Behind a 1U patch panel, 48 fixed cords need support. Heights count from the panel's middle, depths from its face.

1. Mount on M3 studs at ±218.9 mm across, heights −11 and 2, on a steel plate whose rear is 11 deep. An earth stud at height 10.5 stays free.
2. Cords are 7 thick, in 24 columns at 17.8 pitch. They leave their boots at 60 deep, at heights 12.5 and −12.5. In each column the upper cord comes to lie on the lower one.
3. No bend below 28 radius. Cords are fixed with cable ties.
4. Lower couplers, from −3.7 to −20.1 high, end at 32 deep and must draw back 31. The outermost reach 212.4 to each side.
5. Stay within 125 deep, 450 wide, and above height −22.
6. Carry 50 N of cords.
7. Dry rooms, bare hands; 12,000 a year.

The tie line comes first. With the shelf's top at −14, the lower cord runs nearly straight, rising 2 mm, and the upper one drops 16 mm. Tied at 101 deep it bends at (41² + 16²) / (4 × 16) = 30.3 mm.

The shelf runs from 78 to 110 deep. That leaves a lower coupler 46 mm to draw back, and it is then lifted over. The arms stand 212.8 from the middle inside, just clear of the outermost couplers.

Only 8 mm of height remains below. Open hems along both edges fill 6.3 of it, stiffen the 1.5 mm DC01 steel and give cords and hands a round edge. Under 50 N I expect about 1.4 mm of sag. Loaded, the shelf then reaches down to −21.7 and the upper cords drop 17.4 mm, which gives (41² + 17.4²) / (4 × 17.4) = 28.5 mm. That sets the shelf's height: with its top at −15.5 it would hang 1.2 mm too low under load, at −23.2, and bend those cords at about 27 mm, 1 mm too tightly. The arms' lower edges are at −13.2, but the feet go down to −14.7, which leaves 2 mm of steel below the studs' slots instead of 0.5.

A progressive die makes it in one piece, and it is nickel plated. Rounded slots between the columns take the ties. The outermost cords have a slot on their inner side only and lie just beyond the hems, which stop at 201. They are tied round the shelf's narrowed ends, where they would meet a raw sheet edge, so the die also rounds the front and slanting edges there, to 0.5 mm. The feet have slots of 3.8 by 3.4 for the studs, and they end at height 6.5, below the earth stud.

The part in CadQuery (millimetres):

```python
"""Cable bar."""

import cadquery as cq

SHEET, SHEET_R = 1.5, 0.8  # thickness, and inside radius of the folds at arms and feet
FLANGE_W, FLANGE_D = 449, 11
COLUMNS, PITCH = 24, 17.8
STUD_X = 218.9
BAR_STUD_Z = (-11, 2)
SHELF_FRONT, SHELF_REAR, SHELF_Z, SHELF_H, TIE_Y = 78, 110, -14, 6.3, 101  # it sags 1.4 under load, and must stay above -22
BAR_W, HEM_W, HEM_FRONT, HEM_REAR, TIE_SLOT, FOOT_SLOT = 428.6, 402, 16, 2, (7, 3.5), (3.8, 3.4)
ARM_TOP, ARM_KNEE, ARM_REAR, ARM_END, ARM_R = 6.5, 42, 92, -10, 2
FOOT_Z = -14.7  # the feet's lower edge, 2 below the studs' slots
EDGE_R = 0.5  # on the shelf's ends, where the outermost cords lie beyond the hems
FOLD = SHEET + SHEET_R
BAR_STUDS = [(side * STUD_X, z) for z in BAR_STUD_Z for side in (-1, 1)]

arm_x, arm_z, ankle = BAR_W / 2, SHELF_Z + SHEET_R, FLANGE_D + FOLD
front, rear = SHELF_FRONT + SHELF_H / 2, SHELF_REAR - SHELF_H / 2

# shelf, stiffened by two open hems
shelf = (
    cq.Workplane("YZ", origin=(0, (front + rear) / 2, SHELF_Z - SHELF_H / 2))
    .slot2D(SHELF_REAR - SHELF_FRONT, SHELF_H)
    .slot2D(SHELF_REAR - SHELF_FRONT - 2 * SHEET, SHELF_H - 2 * SHEET)
    .extrude(HEM_W / 2, both=True)
)
hem_gap = cq.Workplane(origin=(0, front + HEM_FRONT, SHELF_Z - SHELF_H)).box(
    HEM_W, rear - HEM_REAR - front - HEM_FRONT, SHELF_H / 2, centered=(True, False, False)
)
shelf = shelf.cut(hem_gap)

# its ends narrow and turn up
inside = (
    cq.Workplane(origin=(0, front, SHELF_Z))
    .box(BAR_W - 2 * SHEET, ARM_REAR - front, FOLD + 1, centered=(True, False, False))
    .edges("|Y and <Z")
    .fillet(SHEET_R)
)
channel = (
    cq.Workplane(origin=(0, front, SHELF_Z - SHEET))
    .box(BAR_W, ARM_REAR - front, FOLD + 1, centered=(True, False, False))
    .edges("|Y and <Z")
    .fillet(FOLD)
    .cut(inside)
)
taper = (
    cq.Workplane(origin=(0, 0, SHELF_Z))
    .polyline([
        (arm_x - FOLD, front), (arm_x - FOLD, ARM_REAR), (HEM_W / 2, rear),
        (-HEM_W / 2, rear), (FOLD - arm_x, ARM_REAR), (FOLD - arm_x, front),
    ])
    .close()
    .extrude(-SHEET)
)
# the flat between the folds gets round front and slanting edges
channel = channel.cut(taper)
taper = taper.edges("not (|Y or |Z or >Y)").fillet(EDGE_R)

arm = (
    cq.Workplane("YZ", origin=(arm_x, 0, 0))
    .polyline([(ankle, arm_z), (ARM_REAR, arm_z), (ARM_REAR, ARM_END), (ARM_KNEE, ARM_TOP), (ankle, ARM_TOP)])
    .close()
    .extrude(-SHEET)
    .edges("|X and (not (<Y or <Z))")
    .fillet(ARM_R)
)
foot = (
    cq.Workplane(origin=(0, 0, FOOT_Z))
    .moveTo(arm_x - SHEET, ankle + 1)
    .lineTo(arm_x - SHEET, ankle)
    .tangentArcPoint((FOLD, -FOLD))
    .lineTo(FLANGE_W / 2, FLANGE_D)
    .lineTo(FLANGE_W / 2, FLANGE_D + SHEET)
    .lineTo(arm_x + SHEET_R, FLANGE_D + SHEET)
    .tangentArcPoint((-SHEET_R, SHEET_R))
    .lineTo(arm_x, ankle + 1)
    .close()
    .extrude(ARM_TOP - FOOT_Z)
    .edges("|Y and >X")
    .fillet(ARM_R)
)
arm = arm.union(foot)

foot_slots = (
    cq.Workplane("XZ", origin=(0, FLANGE_D + SHEET, 0))
    .pushPoints(BAR_STUDS)
    .slot2D(*FOOT_SLOT)
    .extrude(SHEET)
)
# slots for cable ties
tie_slots = (
    cq.Workplane(origin=(0, TIE_Y, SHELF_Z))
    .rarray(PITCH, 1, COLUMNS - 1, 1)
    .slot2D(*TIE_SLOT, 90)
    .extrude(-SHEET)
)

result = (
    shelf.union(channel)
    .union(taper)
    .union(arm)
    .union(arm.mirror("YZ"))
    .cut(foot_slots)
    .cut(tie_slots)
)
```
